Two square steel tubes, 40 x 40 x 3 and 190 apart between axes, carry the screen and sensor head of a truck. Design the base that joins them to the top of its rear frame.

The frame's top is flat 5 mm sheet. Cables come up through it into each tube, in a bundle that needs a 28 mm way. A sheet-metal cover closes round the base. Its inside is 266 wide and 104 deep, with its middle 22 behind the line through the tubes' axes.

The upright must come off as one unit, and once the cover is on only the underside of the frame's top can be reached. Allow for a person pulling with 300 N at the screen, 690 above the frame, forward or back. 300 a year.

The pull makes 300 N x 0.69 m = 207 N m at the frame. A plate that fills the cover gives the screws the longest lever there is, so I make it 265 x 103, half a millimetre clear all round. The tubes are welded on top.

Since only the underside can be reached, the screws come up from below and the threads belong in the plate. Twelve millimetres of S235 holds an M10 x 16 screw that has passed the 5 mm sheet, with 11 mm of thread.

Four screws share the pull: two 45 from the middle, between the tubes, and two 100 out, behind them. The worst sees about 1.2 kN, which is little for M10. All four holes stay clear of the tubes, so they can be tapped right through after welding.

A 30 mm hole under each tube passes the cables. The plate is laser-cut. What bends first is the thin frame top, not this part.

The part in CadQuery (millimetres):

```python
"""Post foot. Its underside, on the frame, is z = 0. y runs backward, and the tubes' axes stand at y = -150. SOCKET is the cover."""

import cadquery as cq

SIDES = (-1, 1)


def both(half):
    """The corners of a symmetric outline, from those of its right half."""
    return half + [(-c[0], *c[1:]) for c in half[::-1]]


POST_X = 95
POST_Y = -150
FOOT_T, FOOT_SCREWS = 12, both([(45, -155), (100, -103)])
SOCKET_W = 270
SOCKET_D = 108
SOCKET_Y = -128
SOCKET_T = 2


def make_post_foot():
    return (
        cq.Workplane("XY", origin=(0, SOCKET_Y, 0))
        .box(
            SOCKET_W - 2 * SOCKET_T - 1,
            SOCKET_D - 2 * SOCKET_T - 1,
            FOOT_T,
            centered=(True, True, False),
        )
        .edges("|Z")
        .fillet(4)
        .faces(">Z")
        .workplane(origin=(0, 0, FOOT_T))
        .pushPoints(FOOT_SCREWS)
        .hole(10)
        .faces(">Z")
        .workplane(origin=(0, 0, FOOT_T))
        .pushPoints([(s * POST_X, POST_Y) for s in SIDES])
        .hole(30)
    )


result = make_post_foot()
```
